Right side wall of an inspection robot's upper arm. Origin: shoulder axis, in the link's middle plane. z runs to the elbow axis at 546, x backward, y outward; mm.

At each axis:
- a 6004 bearing at y 29 to 41, and a 41.4 collar to centre at y 26 to 28
- outside, at y 43, an encoder cover on four M3, 63 circle, and a 3.4 cable sleeve at radius 24

Drive blocks meet the wall at y 35, centred 37.5 beyond each axis and 52 and 94 inside it. Each has two 6 mm dowels, 4 proud (x -66, -48; -62, -40; -82, -36), and M5 screws. A middle rib takes M4. A step between the walls, 37 to 45 inside each axis, takes two M3 at x 6 and 28.

Gasketed covers close the edges: x -93 in front, x 0 behind, x 42 within 45 of each axis.

Two walls share 250 N m bending; four dowels share 6.7 kN worm thrust. Salt air, 12 a year.

The faces at y 35 and 43 give an 8 mm wall, wide enough for the M3 threads of the covers along its edges. I mill it from 6061 in two set-ups, drill and tap its edges in two more, and anodise it.

Bending is light for two such walls, so weight can go: pockets from inside leave a 2.5 mm skin between 9 mm rims. With the screw holes taken out, 250 N m still gives only about 20 MPa.

A 56 mm boss at each axis reaches in to y 26. Its seat, 0.02 mm tight, is 15 mm deep: 12 for the bearing and 3 for the collar. A 2 mm lip with a 37 mm opening stops the bearing outward.

The dowel holes are blind, 4.7 mm deep, so the outside stays closed. Each dowel carries 6.7 / 4 = 1.7 kN, or 70 MPa on 6 × 4 mm. Countersunk holes keep the outer face smooth.

The model, in build123d:

```python
"""Upper arm right."""

import math
from functools import cache
from typing import NamedTuple
from build123d import *

UP = (0, 0, 1)
FORE = (-1, 0, 0)
AFT = (1, 0, 0)
RIGHT = (0, 1, 0)
SEAT_PRESS = 0.02  # a ball bearing is this tight in its aluminium seat (M7), which grows away from it by as much at 60 C
LEAD_IN = 0.5
PITCH = {3: 0.5, 4: 0.7, 5: 0.8, 6: 1, 8: 1.25, 12: 1.75}  # ISO 261 coarse
CLEAR = {3: 3.4, 4: 4.5, 5: 5.5, 6: 6.6, 8: 9}  # ISO 273 medium
SHEET = 2
SQUEEZED = 0.8
COVER = SHEET + SQUEEZED
BEARINGS = {"6001": (12, 28, 8), "6002": (15, 32, 9), "6004": (20, 42, 12), "6006": (30, 55, 13), "6201": (12, 32, 10), "6803": (17, 26, 5), "6903": (17, 30, 7),
            "6905": (25, 42, 9), "7003": (17, 35, 10), "71900": (10, 22, 6), "32006": (30, 55, 17)}  # bore, outside, width


def polar(radius, degrees):
    return radius * math.cos(math.radians(degrees)), radius * math.sin(math.radians(degrees))


def spaced(first, last, count):
    return [first + (last - first) * k / (count - 1) for k in range(count)]


def seat(x, y, z, way=UP):
    """A place whose own z points that way."""
    return Plane((x, y, z), x_dir=RIGHT if abs(way[0]) > 0.5 else AFT, z_dir=way).location


def ring(circle, count, z, start=0, way=UP):
    return [seat(*polar(circle / 2, start + 360 * k / count), z, way) for k in range(count)]


class Screws(NamedTuple):
    """Like screws: each bears at one of the seats and passes through grip before its thread bites; if sealed, a bonded seal lies under its head.
    All are stainless, A4-80, and go in with medium thread locker, as do the nuts and the screws that close the shafts; a countersunk head in an outer wall is bedded in it, and so is tight."""
    kind: str
    d: int
    length: float
    grip: float
    seats: list
    sealed: bool = False

    def on(self, *frames):
        return self._replace(seats=[frame * place for frame in frames for place in self.seats])


def cover_screws(seats, grip=COVER):
    return Screws("Button", 3, 6, grip, seats)


class WormJoint(NamedTuple):
    """One size of worm-driven joint, about the wheel's centre; the motor lies toward +z."""
    module: float
    teeth: int
    worm_d: float
    thread_half: float
    face: float
    wheel_bore: float
    wheel_key: tuple  # width, length
    hub: float
    hexagon: float
    dowel: float
    worm_bearing: str
    end_at: float
    block_at: float
    worm_end: float
    motor_at: float
    socket: tuple  # for the motor's shaft: bore, depth, and the width of the slot for its key
    left_bearing: str
    right_bearing: str
    seal: tuple
    left_boss: float
    right_boss: float
    half: float

    @property
    def radius(self):
        return self.module * self.teeth / 2

    @property
    def rim(self):
        """The wheel's largest radius, on each side of its throat."""
        return round(self.radius + 1.27 * self.module, 1)

    @property
    def centre(self):
        return self.radius + self.worm_d / 2

    @property
    def lead(self):
        return round(math.pi * self.module, 3)

    @property
    def backlash(self):
        """All of it comes off the worm's thread."""
        return 0.05 * self.module

    @property
    def between(self):
        """The inner faces of the two bearings."""
        return -self.half + self.left_boss, self.half - self.right_boss


RIM, WEB = 8, 2.5
UPPER_LONG, UPPER_HALF, UPPER_FRONT, UPPER_REAR, UPPER_END = 546, 43, -93, 42, 45
FORE_HALF = 32.5
BIG = WormJoint(3, 25, 38, 22, 28, 38, (8, 24), 30, 21, 6, "7003", 30, UPPER_END, 94, 100, (10, 24, 3), "6905", "6004", (25, 35, 4), 14, 14, UPPER_HALF)
PILOT_DEEP = 3
DOWEL_PROUD = 4
UPPER_ENDS = [Location(), Pos(0, 0, UPPER_LONG) * Rot(180, 0, 0)]


def side_screws(d, half, spots):
    return Screws("Sunk", d, 16, RIM, [seat(x, s * half, z, (0, s, 0)) for x, z in spots for s in (-1, 1)])


def side_dowels(half, z, xs, sides=(-1, 1)):
    """Where a block of a worm drive meets the side plates. The dowels line its seat up with the others, and take the worm's thrust."""
    return [seat(x, s * (half - RIM), z, (0, s, 0)) for x in xs for s in sides]


DOWELS = {"Arm end": side_dowels(UPPER_HALF, -37.5, (-66, -48)), "Arm bearing block": side_dowels(UPPER_HALF, 52, (-62, -40)), "Arm motor mount": side_dowels(UPPER_HALF, 94, (-82, -36)),
          "Forearm tip": side_dowels(FORE_HALF, -36, (-10, 10)), "Wrist bearing block": side_dowels(FORE_HALF, 32, (-12, -3)), "Wrist motor mount": side_dowels(FORE_HALF, 59, (-31, -9), [1])}
ARM_BLOCKS = ("Arm bearing block", "Arm motor mount", "Arm end")
END_SCREWS = side_screws(5, UPPER_HALF, [(-79, -37.5), (-35, -37.5)])
INNER_SCREWS = side_screws(5, UPPER_HALF, [(-74, 52), (-14, 52)])
STEP_SCREWS = side_screws(3, UPPER_HALF, [(6, 41), (28, 41)])
MOUNT_SCREWS = side_screws(5, UPPER_HALF, [(-72, 94), (-53, 94)])
RIB_SCREWS = side_screws(4, UPPER_HALF, [(-75, UPPER_LONG / 2), (-13, UPPER_LONG / 2)])
UPPER_ROW = spaced(-37, UPPER_LONG + 37, 24)
UPPER_EDGE = UPPER_HALF - RIM / 2
FRONT_SCREWS = cover_screws([seat(UPPER_FRONT - COVER, y, z, FORE) for y, z in (*((s * UPPER_EDGE, z) for z in UPPER_ROW for s in (-1, 1)), *((s * 13, z) for z in (-41, UPPER_LONG + 41) for s in (-1, 1)))])
BACK_SCREWS = cover_screws([seat(COVER, y, z, AFT) for y, z in (*((s * UPPER_EDGE, z) for z in UPPER_ROW[4:-4] for s in (-1, 1)), *((y, z) for z in (54, UPPER_LONG - 54) for y in spaced(-UPPER_EDGE, UPPER_EDGE, 4)))])
KNUCKLE_SCREWS = cover_screws([seat(UPPER_REAR + COVER, y, z, AFT) for y, z in (*((s * UPPER_EDGE, z) for z in spaced(-39, 39, 4) for s in (-1, 1)), *((s * 13, z) for z in (-41.5, 41.5) for s in (-1, 1)))])
DOME_FLANGE = (71, 3)
DOME_SCREWS = Screws("Sunk", 3, 8, SQUEEZED + DOME_FLANGE[1], ring(63, 4, SQUEEZED + DOME_FLANGE[1], 45))
SLEEVE, ENCODER_LEAD = (2.7, 3.4, BIG.right_boss), Pos(0, 24)


def along_y(y):
    """A sketch plane (x, z) at that y; it extrudes toward -y."""
    return Plane.XZ.offset(-y)


def outline(points, plane=Plane.XZ):
    with BuildSketch(plane) as sketch:
        with BuildLine():
            Polyline(*points, close=True)
        make_face()
    return sketch.sketch


def span(x, y, radius=0, plane=Plane.XY):
    """A rectangle between two x and two y."""
    with BuildSketch(plane) as sketch:
        with Locations((sum(x) / 2, sum(y) / 2)):
            RectangleRounded(x[1] - x[0], y[1] - y[0], radius) if radius else Rectangle(x[1] - x[0], y[1] - y[0])
    return sketch.sketch


@cache
def bit(*profile):
    """The room that a round tool leaves, from its (diameter, depth) pairs."""
    points = [(0, -profile[0][1]), *((d / 2, -depth) for d, depth in profile)]
    with BuildPart() as tool:
        revolve(outline(points + [(0, points[-1][1])] * (points[-1][0] > 0)), Axis.Z)
    return tool.part


def cut(tool, places):
    with Locations(*places):
        add(tool, mode=Mode.SUBTRACT)


def hole(places, d, depth):
    cut(bit((d, 0), (d, depth)), places)


def bore(places, d, depth):
    """A seat with a lead-in at its mouth."""
    cut(bit((d + 2 * LEAD_IN, 0), (d, LEAD_IN), (d, depth)), places)


def clearance(*patterns):
    for screws in patterns:
        d, head = CLEAR[round(screws.d)], 2.24 * screws.d  # ISO 10642
        cut(bit((head, 0), (d, (head - d) / 2), (d, screws.grip)) if screws.kind == "Sunk" else bit((d, 0), (d, screws.grip)), screws.seats)


def tapped(*patterns, through=0):
    """Threads for those screws: blind, with the tap's run-out and the drill's point, or so far through."""
    for screws in patterns:
        pitch = PITCH[screws.d]
        core, end = screws.d - pitch, screws.length + 1.5 * pitch
        blind = (screws.d, end), (core, end), (core, end + 2 * pitch), (0, end + 2 * pitch + 0.3 * core)
        cut(bit((screws.d, screws.grip), *(((screws.d, screws.grip + through),) if through else blind)), screws.seats)


def reamed(places, d, depth):
    cut(bit((d, 0), (d, depth), (0, depth + 0.3 * d)), places)


def bearing_boss(joint, side, end, radius, pilot_radius):
    """In a link's side plate: the boss, seat and lip of a joint's bearing, and on the left the seat of its seal."""
    inner, pilot = joint.between[side > 0], PILOT_DEEP * (side > 0)
    d, outside, wide = BEARINGS[joint.right_bearing if side > 0 else joint.left_bearing]
    mouth, skin = end * seat(0, inner, 0, (0, -side, 0)), end * seat(0, side * joint.half, 0, (0, side, 0))
    with Locations(mouth):
        add(bit((2 * radius, 0), (2 * radius, joint.half - abs(inner) - 1)))
        if pilot:
            add(bit((2 * pilot_radius, -pilot), (2 * pilot_radius, 0)))
    bore([mouth * Pos(0, 0, pilot)], outside - SEAT_PRESS, wide + pilot)
    hole([mouth], (d + outside) / 2 if side < 0 else outside - 5, joint.half)
    if side < 0:
        bore([skin], *joint.seal[1:])


def plate_dowel_holes(joint, names, ends):
    reamed([end * place * Rot(180, 0, 0) for end in ends for name in names for place in DOWELS[name]], joint.dowel, DOWEL_PROUD + 0.7)


def side_pockets(half, side, x, lengths):
    for z in lengths:
        extrude(span(x, z, 9, along_y(side * (half - WEB))), side * RIM, mode=Mode.SUBTRACT)


side = 1

near, far = UPPER_END, UPPER_LONG - UPPER_END
with BuildPart() as plate:
    with BuildSketch(along_y(side * UPPER_HALF)) as sketch:
        Polygon((UPPER_FRONT, -UPPER_END), (UPPER_REAR, -UPPER_END), (UPPER_REAR, near), (0, near), (0, far), (UPPER_REAR, far), (UPPER_REAR, UPPER_LONG + UPPER_END), (UPPER_FRONT, UPPER_LONG + UPPER_END), align=None)
        fillet(sketch.vertices().filter_by(lambda v: abs(v.X) < 0.01), 3.5)
    extrude(amount=side * RIM)
    side_pockets(UPPER_HALF, side, (UPPER_FRONT + 9, -9), [z for a, b in ((104, UPPER_LONG / 2 - 8), (61, 85)) for z in ((a, b), (UPPER_LONG - b, UPPER_LONG - a))])
    side_pockets(UPPER_HALF, side, (UPPER_FRONT + 9, -38), [(-28, 43), (UPPER_LONG - 43, UPPER_LONG + 28)])
    for end in UPPER_ENDS:
        bearing_boss(BIG, side, Pos(end.position), 28, 28)
    if side > 0:
        skins = [Pos(end.position) * seat(0, UPPER_HALF, 0, RIGHT) for end in UPPER_ENDS]
        tapped(DOME_SCREWS.on(*skins))
        hole([skin * ENCODER_LEAD for skin in skins], SLEEVE[1] + 0.1, BIG.right_boss + PILOT_DEEP)  # the encoder's cable
    clearance(*(screws.on(*UPPER_ENDS) for screws in (END_SCREWS, INNER_SCREWS, STEP_SCREWS, MOUNT_SCREWS)), RIB_SCREWS)
    tapped(FRONT_SCREWS, BACK_SCREWS, KNUCKLE_SCREWS.on(*UPPER_ENDS))
    plate_dowel_holes(BIG, ARM_BLOCKS, UPPER_ENDS)

result = plate.part
```
